This T-shaped shell encloses the big joints of an outdoor robot arm, IP54; 400 a year. Measure along the joint axis from the output end.

- The drive enters there: flange Ø143.9 seated at 17.5 by twelve M5 on Ø135, the first 15° from the branch, entering 8.5; then a Ø125.9 body with an O-ring at 24–26.
- Square to the axis at 87, the next link's spigot enters 20 deep from a face 97 off axis: Ø135.9, with its last 5.5 at Ø134.3 carrying an O-ring. Twelve M5 radial screws, the first 15° from the joint axis, sit 6.5 inside that face, under a rubber band 13 × 1.
- A cover, whose lip fits over Ø150, closes the rear at 171, with three M3 on Ø127, the first 60° from the branch, entering 5.5.
- A circuit board at 163.4 sheds 9 W through a pad 44 × 10.5 × 3, starting 30.5 off axis, 120° from the branch, anticlockwise seen from the rear. A 16 × 6.4 plug passes outside the pad.

Cables run from board to branch. Peak moment: 433 N m.

A hollow T with closed-in ends suits a sand casting with one core, in A356. Only the three ends and the pad's land are milled; the outside is painted. The rear end is also turned to Ø150 outside, over its last 1 mm: the cover's lip has 0.15 mm of play all round, and a sand casting varies by more.

The main wall is 5.5 mm. At the output end a Ø144.5 recess takes the drive's flange, and a Ø126 bore runs on to 30 so that the O-ring seals on machined metal. The rear narrows to Ø118, which gives the cover's M3 screws solid metal.

The branch is Ø148. Under the band 5 mm of wall remains. There 433 N m gives about 6 MPa in bending, or 8 if the full width of every countersink is discounted. The socket's last 4.3 mm is Ø134.5 behind a 30° ramp, so the O-ring passes the screw holes untouched. The crotch has an 8.5 radius.

An 8 mm shelf, cast into the wall, leads the board's heat out. Its 21 × 9 slot lets the plug through.

The model, in FreeCAD:

```python
"""Large housing."""

import math

import FreeCAD as App
import Part
from FreeCAD import Vector

GAP = 1  # between a housing and the link on its output
EDGE = 0.5  # lead-in chamfer
BAND_T = 1
DISC_T = 1
SINK = 0.25  # countersunk heads lie this far under a round face
SEAT_STEP = 1.5
SEAT_L = 5.2
RAMP = 0.5
RAMP_ANGLE = 30
SEAL_W = 4
BOARD_T = 1.6
WIRE_PLATE_T = 1.52
PILLAR_ANGLE = 60
MOTOR_ANGLE = 120
BOARD_TURN = MOTOR_ANGLE - 90  # a drive board has its bridge on +y, and its parts face the motor
SHELF_W, SHELF_T, SHELF_Y, SHELF_STEP, SHELF_SLOT = 48, 8, 30.5, 1.5, (21, 9)  # cast into the housing, under a heavy board's bridge
GAP_PAD = (44, 10.5, 3)
PITCH = {2.5: 0.45, 3: 0.5, 4: 0.7, 5: 0.8, 6: 1, 8: 1.25, 10: 0.75, 20: 1.5}  # M10 and M20 fine, for panel sockets
TAP_DRILL = {2.5: 2.05, 3: 2.5, 4: 3.3, 5: 4.2, 6: 5, 8: 6.8, 10: 9.2, 20: 18.5}
CLEAR = {2.5: 2.9, 3: 3.4, 4: 4.5, 5: 5.5, 6: 6.6, 8: 9}
CONE = 2.24  # ISO 10642 head over thread
OVER = 0.3

# A joint's sizes, and its stations along the axis: z = 0 is the housing's output end, +z runs to the cap, +x into the branch.
od, neck, back, cap = 150, 87, 84, 9
branch_d, branch, blend, band = 148, 97, 8.5, 13
wall, socket, radial = 5.5, 136, (5, 12, 12)
recess, pilot, land, mouth, cap_screws = 144.5, 126, 30, 118, (3, 3, 127, 10)
case_m, case_screws, stand, web, roller, hat = 5, (5, 12, 135, 20), 8.5, 12.5, (28, 124, 22.5), 5.5
ring_w, cup, front = 14, 23.8, (50, 65, 7)
stack, end_turn = 25, 6.5
plate_t, pillar, spacer = 10, 28, 18

length = neck + back
web_front = -stand - web
inset = -web_front - GAP  # how deep the output flange enters the next link
case_front = case_m + 1
case_face = case_front + hat
case_seat = case_face + case_front
cup_base = roller[2] - stand
ring_front = cup_base + cup
ring_back = ring_front + ring_w
seal_front = ring_back + 0.5
bearing_front = seal_front + SEAL_W + 1
wall_back = bearing_front + front[2]
stack_front = wall_back + 1 + end_turn
stack_back = stack_front + stack
coil_back = stack_back + end_turn
plate_front = coil_back + 1
plate_back = plate_front + plate_t
reader = plate_back + pillar
wire_plate = reader + BOARD_T
board = wire_plate + WIRE_PLATE_T + spacer


def sin(degrees):
    return math.sin(math.radians(degrees))


def cos(degrees):
    return math.cos(math.radians(degrees))


def turn(degrees):
    return App.Placement(Vector(0, 0, 0), App.Rotation(Vector(0, 0, 1), degrees))


def turned(corners, frame=App.Placement()):
    """A turned piece about the frame's z; its corners are (radius, z)."""
    points = [Vector(r, 0, z) for r, z in corners]
    face = Part.Face(Part.makePolygon(points + points[:1]))
    return face.revolve(Vector(0, 0, 0), Vector(0, 0, 1), 360).transformed(frame.toMatrix())


def ring(bore, od, z0, z1):
    """Corners of a plain ring."""
    return [(bore / 2, z0), (od / 2, z0), (od / 2, z1), (bore / 2, z1)]


def tapped(spots, m, grip):
    """Blind holes for screws that enter by grip."""
    depth, thread = round(grip + 3.5 * PITCH[m], 1), round(grip + 1.6 * PITCH[m], 1)
    hole = Part.makeCylinder(m / 2, thread + OVER, Vector(0, 0, -thread))
    hole = hole.fuse(Part.makeCylinder(TAP_DRILL[m] / 2, depth, Vector(0, 0, -depth)))
    return [hole.transformed(spot.toMatrix()) for spot in spots]


def countersunk(spots, m, depth, sink=SINK):
    d, top = CLEAR[m], (CONE * m + 2 * sink) / 2 + OVER
    height = top - d / 4
    hole = Part.makeCone(d / 4, top, height, Vector(0, 0, OVER - height))
    hole = hole.fuse(Part.makeCylinder(d / 2, depth, Vector(0, 0, -depth)))
    return [hole.transformed(spot.toMatrix()) for spot in spots]


def circle(screws, z, way, start=0):
    """Spots on a screw circle, on a face at z that looks along way * z."""
    _, count, pcd, *_ = screws
    facing = App.Rotation(Vector(1, 0, 0), 0 if way > 0 else 180)
    return [App.Placement(Vector(pcd / 2 * cos(a), pcd / 2 * sin(a), z), facing) for a in (start + 360 * k / count for k in range(count))]


def row(screws, d, z, frame):
    """Spots round a cylinder about the frame's z."""
    count = screws[1]
    outward = App.Placement(Vector(d / 2, 0, z), App.Rotation(Vector(0, 1, 0), 90))
    return [frame * turn(360 * (k + 0.5) / count) * outward for k in range(count)]


def socket_bore(bore, depth, z=0):
    """Corners of a socket's bore, from its mouth at z, past the screw holes and down the ramp, to the bottom of the O-ring's seat."""
    step, seat = z - depth + SEAT_L, (bore - SEAT_STEP) / 2
    return [(bore / 2 + EDGE, z), (bore / 2, z - EDGE), (bore / 2, step), (seat + RAMP, step),
            (seat, step - RAMP * cos(RAMP_ANGLE) / sin(RAMP_ANGLE)), (seat, z - depth)]


def socket_holes(screws, od, bore, band, frame):
    """The row of countersunk holes under the band of such an end; the frame's z points out of it."""
    return countersunk(row(screws, od - 2 * BAND_T, -band / 2, frame), screws[0], (od - bore) / 2 - BAND_T + 0.5)


# Frame at the end of a housing's branch, z outward.
branch_end = App.Placement(Vector(branch, 0, neck), App.Rotation(Vector(0, 1, 0), 90))


def housing_skin():
    body = Part.makeCylinder(od / 2, length).transformed(turn(180).toMatrix())
    along_x = App.Placement(Vector(0, 0, neck), App.Rotation(Vector(1, 1, 1), 120))
    arm = Part.makeCylinder(branch_d / 2, branch).transformed(along_x.toMatrix())
    skin = body.fuse(arm).removeSplitter()
    return skin.makeFillet(blend, [e for e in skin.Edges if not isinstance(e.Curve, (Part.Circle, Part.Line))])


def shelf():
    """It leads the bridge's heat into the wall; the motor's plug passes through its slot."""
    # Frame at the inner edge of the milled land that the gap pad lies on.
    shelf_top = turn(BOARD_TURN) * App.Placement(Vector(0, SHELF_Y, board - GAP_PAD[2]), App.Rotation())
    under = -SHELF_STEP - SHELF_T
    ledge = Part.makeBox(SHELF_W, od / 2, SHELF_T, Vector(-SHELF_W / 2, 0, under))
    ledge = ledge.fuse(Part.makeBox(GAP_PAD[0], GAP_PAD[1], SHELF_STEP, Vector(-GAP_PAD[0] / 2, 0, -SHELF_STEP)))
    ledge = ledge.cut(Part.makeBox(*SHELF_SLOT, SHELF_T, Vector(-SHELF_SLOT[0] / 2, GAP_PAD[1] + 0.5, under)))
    return ledge.removeSplitter().transformed(shelf_top.toMatrix())


def housing_room():
    """The hollow. The part is drawn finished."""
    inner, seat, rim = od / 2 - wall, pilot / 2, length - cap_screws[3]
    wide, narrow = branch_d / 2 - wall - 0.5, socket / 2 - 3
    arm = turned([(0, -branch), (wide, -branch), (wide, -inset - 12), (narrow, -inset - 5), (narrow, 0), (0, 0)], branch_end)
    arm = arm.common(Part.makeBox(4 * od, 2 * od, rim - land - 2, Vector(-2 * od, -od, land + 1)))
    body = turned([(0, 0), (seat, 0), (seat, land), (inner, land + inner - pilot / 2), (inner, rim - inner + mouth / 2), (mouth / 2, rim),
                   (mouth / 2, length), (0, length)], turn(180))
    return body.fuse(arm).removeSplitter().cut(shelf())


def housing_holes():
    return [*tapped(circle(case_screws, case_seat, -1, 180 / case_screws[1]), case_m, case_screws[3] - case_face),
            *tapped(circle(cap_screws, length, 1, PILLAR_ANGLE), cap_screws[0], cap_screws[3] - cap_seat),
            *socket_holes(radial, branch_d, socket, band, branch_end)]


# Height of the cap screws' heads over the housing's end.
cap_seat = cap - DISC_T - cap_screws[0] - 0.5

housing = housing_skin().cut(housing_room())
housing = housing.cut(turned([(0, 0), (recess / 2 + EDGE, 0), (recess / 2, EDGE), (recess / 2, case_seat), (pilot / 2 + EDGE, case_seat),
                              (pilot / 2, case_seat + EDGE), (0, case_seat + EDGE)]))
housing = housing.cut(turned([(0, 0), *socket_bore(socket, inset), (0, -inset)], branch_end))
housing = housing.cut(turned(ring(branch_d - 2 * BAND_T, branch_d + 2, -band, 0), branch_end))
housing = housing.removeSplitter()
for hole in housing_holes():
    housing = housing.cut(hole)

result = housing.removeSplitter()
Part.show(result)
```
